This piece joins a phone clamp to a remote control and holds the phone's lower edge. Phones are up to 11 mm thick and 250 g. Origin on the hinge axis at mid-width; y up the raised clamp, z toward the user.

The remote has two lugs 32.8 mm apart, for 3 mm shoulder screws with 2 mm threads and a rubber ring of 1 mm cord, squeezed to 0.8 mm, at each end. Raised, the clamp leans on a wall at y -3.7, and two catches grip its sides, with teeth 30.3 mm apart at y -2, z -16. Folded 180°, it lies on the face, so above the hinge nothing may pass z -3.35. Buttons limit it to x ±20.

A sliding stage travels 23 mm upward behind it. Its plate's front is at z -24.15. Four hooks at y 1 and 12 reach in to x ±11.1, from z -22.75 to -21.55, and a 2 mm screw at y 1 must be stopped. Two 4.4 mm springs at x ±5 anchor near y 0. 200,000 a year.

Hinge, phone ledge and slide guide meet here, and one ABS moulding keeps them in line. Two slides in the mould form the phone channel, the rail grooves and the bores of the barrel.

The barrel is 31.2 mm long, so 0.8 mm is left for the rubber ring at each end, whose friction steadies the hinge. The channel is 13 mm deep, enough for an 11 mm phone, and a 1.2 mm lip in front rises to y 5 and keeps the phone's edge in.

Behind the 1.4 mm back plate stand two rails with lips 1.4 mm wide, which the slide's hooks grip with 0.1 mm of play. They run up to y 37, so at 23 mm of travel the upper hooks, which end at y 14, are still fully on them. A cross rib from y 25 stops the screw at exactly that travel. Two straight pegs, which taper from 3.1 to 3 mm, hold the springs, and side pockets take the catches' teeth. The pegs have no heads, because heads 3.4 mm across on 3 mm necks can't be moulded: the rails keep the slides from reaching them, and a solid ABS peg won't squeeze by 12% to leave the steel. The springs are always taut and pull square to the pegs, which keeps their ends on.

CAD program (CadQuery, mm):

```python
"""Clamp base. Origin on the hinge."""

import math
import cadquery as cq

SHELL = 1.2
PIN_DRAFT = 0.6
PILOT = {1.4: 1.1, 1.7: 1.35, 2: 1.6}  # cored holes for thread-forming screws
RC_WALL = 1.4
RC_SPLIT = -11.5
CHEQUER_H = 0.15
HINGE_AT = (0, 68.5, -3.2)
HINGE_R = 3.1
BARREL_HALF = 15.6
BARREL_SEAM = 12
REST_Y = 64.8
CLAMP_HALF = 16.7
CLAMP_L = 37
LEDGE_Y = 0.8
LIP_TOP = 5
CLAMP_DEPTH = 13
STAGE_TRAVEL = 23
RAIL_X = 11
RAIL_H = 5.1
RAIL_LIP = 1.4
STOP_Y = (1, 7.5)
SPRING_X = 5
SPRING_PEGS = (0.3, 34.5)
PEG_D = 3
CLAMP_HEEL, LIP_Z = REST_Y - HINGE_AT[1], HINGE_AT[2] - CHEQUER_H
CLAMP_FACE = LIP_Z - SHELL - CLAMP_DEPTH
PLATE_Z = CLAMP_FACE - RC_WALL
RAIL_Z = PLATE_Z - RAIL_H


def pad(x0, x1, y0, y1, z0, z1, draft=PIN_DRAFT, on="XY"):
    """A rectangular block from z0 to z1; it narrows by draft on the way."""
    x, y = (x0 + x1) / 2, (y0 + y1) / 2
    inset = abs(z1 - z0) * math.tan(math.radians(draft))
    return (
        cq.Workplane(on)
        .workplane(offset=z0)
        .moveTo(x, y)
        .rect(x1 - x0, y1 - y0)
        .workplane(offset=z1 - z0)
        .moveTo(x, y)
        .rect(x1 - x0 - 2 * inset, y1 - y0 - 2 * inset)
        .loft(ruled=True)
    )


def base_channels(side):
    """One half of the channel that takes the phone's lower edge, of the pocket under it, and the groove of one rail."""
    edge = side * (CLAMP_HALF + 0.1)
    return (
        pad(LEDGE_Y, LIP_TOP + 0.5, CLAMP_FACE, LIP_Z - SHELL, edge, 0, on="YZ"),
        pad(CLAMP_HEEL + SHELL, LEDGE_Y - SHELL, CLAMP_FACE, -2.4, edge, 0, on="YZ"),
        pad(CLAMP_HEEL + SHELL, CLAMP_L + 1, RAIL_Z + SHELL, PLATE_Z, side * RAIL_X, edge, -PIN_DRAFT, on="YZ"),
    )


def hinge_pilot(side):
    r = (PILOT[2] + 0.05) / 2
    return cq.Solid.makeCone(
        r, r - BARREL_HALF * lean, BARREL_HALF, cq.Vector(side * BARREL_HALF, 0, 0), cq.Vector(-side, 0, 0)
    )


def spring_peg(x, y):
    """A straight peg without a head, which leaves the mould as it opens."""
    return cq.Solid.makeCone(
        PEG_D / 2 + 0.05, PEG_D / 2, RAIL_H - 0.2, cq.Vector(x, y, PLATE_Z), cq.Vector(0, 0, -1)
    )


lean = math.tan(math.radians(PIN_DRAFT))
heel = [(CLAMP_HEEL + (z - RC_SPLIT + HINGE_AT[2]) * lean, z) for z in (LIP_Z, PLATE_Z)]
barrel_r = HINGE_R - 0.06
profile = (
    cq.Sketch()
    .polygon([
        (HINGE_R, LIP_Z),
        (barrel_r, barrel_r),
        (-barrel_r, barrel_r),
        (-HINGE_R, LIP_Z),
        *heel,
        (LIP_TOP + 0.2, PLATE_Z),
        (LIP_TOP, LIP_Z),
        (HINGE_R, LIP_Z),
    ])
    .vertices(">Y")
    .fillet(barrel_r)
)
base = cq.Workplane("YZ").placeSketch(profile).extrude(BARREL_HALF, both=True)

plate = (
    cq.Workplane("XY", origin=(0, (LIP_TOP + 0.5 + CLAMP_L) / 2, PLATE_Z))
    .rect(2 * CLAMP_HALF, CLAMP_L - LIP_TOP - 0.5)
    .extrude(RC_WALL)
    .edges("|Z")
    .fillet(0.6)
)
neck = (
    cq.Workplane("XY", origin=(0, (LIP_TOP + 1) / 2, PLATE_Z))
    .rect(2 * BARREL_HALF, LIP_TOP + 1)
    .extrude(RC_WALL)
)
base = base.union(plate).union(neck)

# two rails, the foot on which the slide rests, and the rib that stops it
rails = pad(-RAIL_X - RAIL_LIP, RAIL_X + RAIL_LIP, CLAMP_HEEL, CLAMP_L, PLATE_Z, RAIL_Z)
foot = pad(-RAIL_X - 2.7, RAIL_X + 2.7, CLAMP_HEEL, CLAMP_HEEL + SHELL + 0.06, PLATE_Z, RAIL_Z + SHELL)
slide = pad(SHELL - RAIL_X, RAIL_X - SHELL, CLAMP_HEEL + SHELL, CLAMP_L + 1, RAIL_Z, PLATE_Z)
rib = (
    cq.Workplane("XY", origin=(0, STOP_Y[0] + STAGE_TRAVEL + 1.75, PLATE_Z))
    .rect(4, 1.5)
    .extrude(-2.9)
)
base = base.union(rails).union(foot).cut(slide).union(rib)

for side in (1, -1):
    base = base.union(cq.Workplane(obj=spring_peg(side * SPRING_X, SPRING_PEGS[0])))

barrel_core = cq.Workplane("YZ").circle(HINGE_R - 0.35).extrude(20, both=True)
for side in (1, -1):
    for channel in base_channels(side):
        base = base.cut(channel)
    seam = (
        cq.Workplane("XY")
        .box(0.6, 8, 4, centered=(True, True, False))
        .translate((side * BARREL_SEAM, 0, 0))
        .cut(barrel_core)
    )
    base = base.cut(seam).cut(cq.Workplane(obj=hinge_pilot(side)))

result = base
```
